Under a quadcopter's deck hangs a housing for its cameras and video board. Sizes in mm: x from the middle, y aft of the rotors' centre, z above the floor. The deck is at z 35.2, with two hangers ending at z 31, (±11.6, -33.3). A tunnel floor behind begins at y 3.8, top z 13.4. Inside go a 28 x 23.4 board at z 14, holes at (-11.6, -19.2) and (11.6, -0.6), giving off 1.7 W, and a downward camera with an 8 mm square base at y -27. Its lens barrel enters the floor from below, 7.2 across, with a key 1.4 wide that reaches 4.2 aft of its middle. A 0.6 mm aerial runs forward at x -15, from y -31 to -41. A camera yoke, 27.2 x 11.2, passes the front wall at z 22.9; its ears rest at z 17.3, holes at (±9, -39.3). The battery, 28.4 wide, enters from behind at z 18.9 to 32.7, up to y -30. Folded blades pass at x 18; stay above z 6. A thumb may push the camera, at y -66, with 20 N. Yearly: 100,000.

The board and the downward camera are loaded from above, so the pod is an open tub: injection moulded ABS, 1.1 mm walls, with the rear wall cut down for the battery.

At the back a tongue 16 mm wide hooks 2.2 mm over the tunnel's floor. In front two posts meet the hangers, with screws from below. A 20 N push down on the camera, 33 mm ahead of the screws, is held by the deck 37 mm behind them. The two screws then share 20 + 18 = 38 N.

The yoke's window would normally need a slide. The front wall leans by 15.8°, so cavity and core shut on each other across the opening. The sides are left plain: a fine line along them, even a groove 0.15 mm deep, would lie across the draw, and with the core behind the wall the cavity would scrape it on opening. It would carry nothing.

Bosses carry the board and the yoke at their heights. Two ribs stand about 0.04 mm from the downward camera's base, so its axes stay true to the aircraft. Seven slots, 1.3 x 20 mm, let air in under the board. The widest point is x 17.4, clear of the folded blades.

The part in build123d (millimetres):

```python
"""Belly pod."""

import math
from functools import cache
from build123d import *

WALL = 1.1  # moulded shells
RIB = 1.1
DRAFT = 1.0
PLAY = 0.1  # between mouldings that meet
PILOT_D = 1.15
PILOT_DEPTH = 3.6
CLEAR_D = 1.7
SINK_D = 2.95
BOSS_D, CUP_D, WEB = 3.2, 5.1, 1.1
DECK_Z = 35.2
KEEL_Z = 11.9
EAR_X, EAR_Y0, EAR_Y1, TAIL_Y = 28.6, 23, 37, 47
STERN = [(16.1, 3.8, 0), (16.1, 10.1, 0), (EAR_X, EAR_Y0, 2), (EAR_X, EAR_Y1, 2), (14, TAIL_Y, 0)]
VENT_W, VENT_PITCH = 1.3, 2.6  # under the belly
TUNNEL_Y = STERN[0][1]
HANGER_Z = 31
POD_X, POD_Z, POD_FRONT_Y, POD_LEAN, POD_CHAMFER, POD_FLARE = 17.4, 9.3, -41.7, 15.8, 1.2, 2.6
POD_POST = (11.6, -33.3)
PIP_AT, PIP_D, PIP_L = (-7, 0.6), 1, 1.5  # a pip under the rear edge
DOWN_BASE = 8
BARREL_KEY = (1.4, 4.2)
LENS_Y = -27
BARREL_SEAT = 7.2
VIDEO_Y = -9.9
VIDEO_Z = 14
VIDEO_HOLES = [(-11.6, -9.3), (11.6, 9.3)]
TILT_Y = -55.5
TILT_Z = 22.9
CHEEK_X1 = 13.6
CHEEK_H = 11.2
YOKE_SCREW = (9, 16.2)
ADD = Mode.ADD
CUT = Mode.SUBTRACT
ON_FLOOR = (Align.CENTER, Align.CENTER, Align.MIN)
ALONG_Y = Plane.XZ  # outlines in x and z; depth runs toward -y
ALONG_X = Plane.YZ  # outlines in y and z
SIDES = (1, -1)


def tan(degrees):
    return math.tan(math.radians(degrees))


def both(half):
    """A whole outline from its +x half."""
    return [*half, *[(-c[0], *c[1:]) for c in reversed(half) if c[0]]]


def pairs(*places):
    return [(s * x, y) for x, y in places for s in SIDES]


def span(x0, x1, y0, y1):
    return [(x0, y0), (x1, y0), (x1, y1), (x0, y1)]


def centred(w, h, x=0, y=0):
    return span(x - w / 2, x + w / 2, y - h / 2, y + h / 2)


def outline(corners, r=0, grow=0):
    """A face through corners (x, y) or (x, y, radius), grown all round."""
    points = [Vector(*c[:2]) for c in corners]
    sense = math.copysign(1, sum(a.cross(b).Z for a, b in zip(points, points[1:] + points[:1])))
    edges, ends = [], []
    for k, (p, c) in enumerate(zip(points, corners)):
        a, b = (p - points[k - 1]).normalized(), (points[(k + 1) % len(points)] - p).normalized()
        turn, radius = math.atan2(a.cross(b).Z, a.dot(b)), c[2] if len(c) > 2 else r
        p += Vector(a.Y + b.Y, -a.X - b.X) * (sense * grow / (1 + a.dot(b)))
        run = radius and max(radius + grow * math.copysign(1, turn * sense), 0.2) * math.tan(abs(turn) / 2)
        ends.append((p - a * run, p + b * run))
        if run:
            edges.append(Edge.make_tangent_arc(p - a * run, a, p + b * run))
    edges += [Edge.make_line(a[1], b[0]) for a, b in zip(ends, ends[1:] + ends[:1])]
    return Face(Wire(edges))


def block(corners, start, end, mode=ADD, r=0, grow=0, draft=DRAFT, plane=Plane.XY, to=None):
    """An outline drawn out from start to end, narrowing by the draft, or running into the outline `to`."""
    if not draft and not to:
        return extrude(plane.offset(start) * outline(corners, r, grow), dir=plane.z_dir, amount=end - start, mode=mode)
    far = outline(to, r, grow) if to else outline(corners, r, grow - abs(end - start) * tan(draft))
    return loft([plane.offset(start) * outline(corners, r, grow), plane.offset(end) * far], ruled=True, mode=mode)


def pins(places, d, start, end, mode=ADD, draft=0.6, plane=Plane.XY):
    """Round bosses or holes, of diameter d at the start and narrower at the end."""
    way, length = math.copysign(1, end - start), abs(end - start)
    with Locations(*[Plane(plane.from_local_coords((x, y, start)), x_dir=plane.x_dir, z_dir=plane.z_dir * way).location for x, y in places]):
        if draft:
            Cone(d / 2, d / 2 - length * tan(draft), length, align=ON_FLOOR, mode=mode)
        else:
            Cylinder(d / 2, length, align=ON_FLOOR, mode=mode)


def pilots(places, z, way, depth=PILOT_DEPTH):
    """Holes for self-tapping screws that enter at z."""
    pins(places, PILOT_D, z, z + way * depth, CUT)


def sinks(places, outside, seat):
    """Counterbored screw holes from below; the boss ends one web above the seat."""
    pins(places, SINK_D + 2 * (seat - outside) * tan(0.6), outside, seat, CUT)
    pins(places, CLEAR_D, seat, seat + WEB, CUT, 0)


VIDEO_SCREWS = [(x, VIDEO_Y + y) for x, y in VIDEO_HOLES]
YOKE_SCREWS = pairs((YOKE_SCREW[0], TILT_Y + YOKE_SCREW[1]))
POD_TOP, POD_END = DECK_Z, TUNNEL_Y - 0.3


def pod_front(z):
    return POD_FRONT_Y - (z - POD_Z) * tan(POD_LEAN)


@cache
def belly(inset=0):
    """The belly pod; with an inset, the room in it."""
    def plan(z):
        x, y = POD_X - (POD_TOP - z) * tan(1.5), pod_front(z)
        return both([(x - POD_CHAMFER, y), (x, y + POD_CHAMFER), (x, POD_END - (POD_TOP - z) * tan(DRAFT))])

    with BuildPart() as pod:
        block(plan(POD_Z + inset), POD_Z + inset, POD_TOP + 2 * inset, grow=-inset, to=plan(POD_TOP + 2 * inset))
        chamfer([e for e in pod.edges().group_by(Axis.Z)[0] if e.center().Y > POD_FRONT_Y + 4], POD_CHAMFER - 0.45 * inset - 0.1)
    return pod.part


TONGUE_Z = KEEL_Z + WALL + 0.5


def pod_opening(mode, end=POD_END + 1):
    """The rear wall is cut down for the battery."""
    x = POD_X - WALL - 0.1
    block([(-x + 1.2, TONGUE_Z + WALL), (x - 1.2, TONGUE_Z + WALL), (x + 0.05, POD_TOP + 2), (-x - 0.05, POD_TOP + 2)], -end, 2, mode, draft=0, plane=ALONG_Y)


def yoke_window():
    return centred(2 * CHEEK_X1 + 0.5, CHEEK_H + 0.5, 0, TILT_Z)


floor, ear_z = POD_Z + WALL / 2, TILT_Z - CHEEK_H / 2
with BuildPart() as pod:
    add(belly())
    add(belly(WALL), mode=CUT)
    pod_opening(CUT)
    y = pod_front(POD_TOP)
    block([(y - POD_FLARE, POD_TOP), (y - POD_FLARE, POD_TOP - 0.6), (y, POD_TOP - 1.3, 2), (pod_front(POD_TOP - 4.5) + 0.3, POD_TOP - 4.5), (y + 0.6, POD_TOP)], -POD_X + 1.6, POD_X - 1.6, draft=0, plane=ALONG_X)
    pins([PIP_AT], PIP_D, POD_Z, POD_Z - PIP_L, draft=3)
    block(span(-8, 8, POD_END - 1, TUNNEL_Y + 2.2), TONGUE_Z, TONGUE_Z + WALL, draft=0)  # hooks over the tunnel's floor
    block(yoke_window(), 41.5, 52, CUT, draft=0, plane=ALONG_Y)
    # posts and bosses
    pins(pairs(POD_POST), CUP_D + 0.55, floor, HANGER_Z, draft=0.6)
    sinks(pairs(POD_POST), POD_Z, HANGER_Z - WEB)
    pins(YOKE_SCREWS, BOSS_D + 0.2, floor, ear_z)
    pilots(YOKE_SCREWS, ear_z, -1, 5.5)
    pins(VIDEO_SCREWS, BOSS_D + 0.1, floor, VIDEO_Z)
    pilots(VIDEO_SCREWS, VIDEO_Z, -1)
    pins([(-x, y) for x, y in VIDEO_SCREWS], 1.8, floor, VIDEO_Z)
    for side in SIDES:  # ribs beside the downward camera's base
        rib = span(side * (DOWN_BASE / 2 + 0.02), side * (DOWN_BASE / 2 + 0.2 + RIB), LENS_Y - 3.5, LENS_Y + 3.5)
        block(rib, floor, VIDEO_Z - 0.6, draft=0.5)
        block(rib, VIDEO_Z - 0.6, VIDEO_Z - 0.3, grow=-0.04, draft=45)
    block(span(-POD_POST[0] - 2.7, -POD_POST[0] - 1.5, POD_FRONT_Y + 0.6, POD_POST[1]), floor, VIDEO_Z + 1, draft=0.5)  # with the wall, a channel for the aerial
    pins([(0, LENS_Y)], BARREL_SEAT + 0.1, POD_Z, POD_Z + 2, CUT, 0)
    block(centred(BARREL_KEY[0] + PLAY, BARREL_KEY[1] + PLAY, 0, LENS_Y + (BARREL_KEY[1] + PLAY) / 2), POD_Z, POD_Z + 2, CUT, draft=0)
    for k in range(-3, 4):  # vents
        block(centred(VENT_W, 20, VENT_PITCH * k, -11), POD_Z, POD_Z + 2, CUT, r=0.6, draft=0)
    for x, y in pairs((12.5, -26), (12.5, -12.5), (12.5, -6.5)):
        block(centred(1.2, 4, x, y), POD_Z, POD_Z + 2, CUT, r=0.5, draft=0)

result = pod.part
```
